Close the rear of a drone's wing in front of its aileron, and carry the aileron's hinges. Measure along the hinge from the aileron's inboard end, and up from the wing's flat lower surface, in mm.

- The aileron is 708 long. Its nose is round, with a radius of 6.8 about the hinge axis, which lies 6.8 up.
- Four hinge brackets, at 40, 314, 394 and 668. Each has an arm 5 × 5 on the height of the axis, and a flange 18 × 9 that rests on the rear face, 9.5 ahead of the axis.
- Skins 1 thick run past above and below. At the rear face, the upper one's inside is 15.9 up at the inboard end and 14.9 at the outboard end. From there it rises forward, at 14° inboard and 12° outboard.
- Rib tails are trimmed to meet the front face.
- A stalled servo pushes 59 N fore and aft, nearly all on the bracket at 40.
- Rain can reach the rear face.
- Two per aircraft, 200 a year.

This is a long flat strip with four holes, so I laser-cut it from 3 mm birch plywood with waterproof glue. It is about 710 mm long and tapers from 14.8 to 13.9 mm in height, to fill the space between the skins and be bonded to both. Its upper edge is cut square, so it comes closest to the sloping skin at the rear, and thickened adhesive has to fill the wedge ahead of that, up to 0.8 mm high.

Each bracket's arm passes through a 5.2 mm square hole, and its flange spreads the load over the rear face. At the bracket near the servo's horn, 59 N on an 18 × 9 flange is under 0.5 MPa, and the glued arm helps when the push reverses.

The holes sit on the hinge's height, 6.8 mm up. That leaves about 3.2 mm of wood below and at least 5.5 mm above, so the strip stays in one piece for bonding.

With the rear face 9.5 mm ahead of the axis, the aileron's nose clears it by 2.7 mm at every angle.

Bare wood would not stand the rain: the rear face would soak and swell, and the brackets could work loose. That is why the plywood's glue is waterproof, and why the rear face and both ends get two coats of thin epoxy before the strip is fitted, sanded dull where the flanges are glued on. The epoxy is kept out of the holes, which have only 0.1 mm of play on each side of an arm. The glue round the arms and under the flanges seals them.

The model, in CadQuery:

```python
"""Aileron web."""

import cadquery as cq

SKIN = 1  # wing and tail skins
PANEL = 1110
JOINT_EDGES = (-134, 200)
PANEL_EDGES = (-26, 140)
EDGE = 1.3  # half of the trailing edge's thickness
FLANKS = {"belly": (0.042, 0.22, 0.08, 0.034)}  # slope of the flat, where it starts, two shape factors
HINGE_R = 6.8
HINGE_WEB_X = -9.5
WEB_T = 3  # birch plywood with waterproof glue; rear face and ends are sealed with epoxy before fitting
AILERON_CHORD = 42
AILERON_FROM = 399.5
AILERON_PART = 354
BRACKET_IN = 40
BRACKET_W = 5


def mix(a, b, share):
    return a + (b - a) * share


def solve(rising, low=0.0, high=1.0):
    for _ in range(40):
        middle = (low + high) / 2
        low, high = (low, middle) if rising(middle) > 0 else (middle, high)
    return low


def bezier(points, t):
    while len(points) > 1:
        points = [[mix(u, v, t) for u, v in zip(a, b)] for a, b in zip(points, points[1:])]
    return points[0]


def flank(kind, le, te, wall=0.0):
    """One side of an aerofoil as (x, height), wall inside its surface: the curve from the nose, and the corner at the tail."""
    chord = te - le
    if kind == "crown":
        tail = (te - wall, EDGE - 0.8 * wall)
        return [(le + wall, 0), (le + 0.004 * chord + wall, 0.087 * chord + EDGE / 2 - 0.95 * wall), (le + chord / 3, 0.173 * chord + EDGE - 1.2 * wall), tail], tail
    slope, flat, knee, nose = FLANKS[kind]
    on_flat = lambda x: (x, slope * (te - x) + EDGE - wall)
    return [(le + wall, 0), (le + 0.002 * chord + wall, nose * chord - wall), on_flat(le + knee * chord), on_flat(le + flat * chord)], on_flat(te - wall)


def height(kind, edges, x, wall=0.0):
    curve, tail = flank(kind, *edges, wall)
    if x > curve[3][0]:
        return mix(curve[3][1], tail[1], (x - curve[3][0]) / (tail[0] - curve[3][0]))
    return bezier(curve, solve(lambda t: bezier(curve, t)[0] - x))[1]


WING_FOIL = ("crown", "belly")


def outer_edges(y):
    return [mix(a, b, y / PANEL) for a, b in zip(JOINT_EDGES, PANEL_EDGES)]


def flat_face(edges, kind, x, y):
    """A frame on the flat underside at x, y: z points inward, and y along the trailing edge."""
    slope, sweep = FLANKS[kind][0], edges(y + 1)[1] - edges(y)[1]
    normal = cq.Vector(-slope, slope * sweep, 1)
    along = cq.Vector(sweep, 1, 0)
    return cq.Plane(origin=(x, y, -height(kind, edges(y), x)), xDir=along.cross(normal), normal=normal)


AILERON = flat_face(outer_edges, "belly", outer_edges(AILERON_FROM)[1] - AILERON_CHORD, AILERON_FROM)


def bracket_stations(part):
    return [k * part + y for k in (0, 1) for y in (BRACKET_IN, part - BRACKET_IN)]


flap = AILERON
edges = outer_edges
kinds = WING_FOIL
start = -1.2
end = 2 * AILERON_PART + 0.6
part = AILERON_PART

tops = []
for y in (end, start):
    p = flap.toWorldCoords((HINGE_WEB_X, y, 2 * HINGE_R + 1))
    top = cq.Vector(p.x, p.y, height(kinds[0], edges(p.y), p.x, SKIN + 0.04))
    tops.append((y, flap.toLocalCoords(top).z))

result = (
    cq.Workplane("XZ")
    .polyline([(start, SKIN + 0.04), (end, SKIN + 0.04), *tops])
    .close()
    .pushPoints([(y, HINGE_R) for y in bracket_stations(part)])
    .rect(BRACKET_W + 0.2, 5.2)
    .extrude(WEB_T / 2, both=True)
)
```
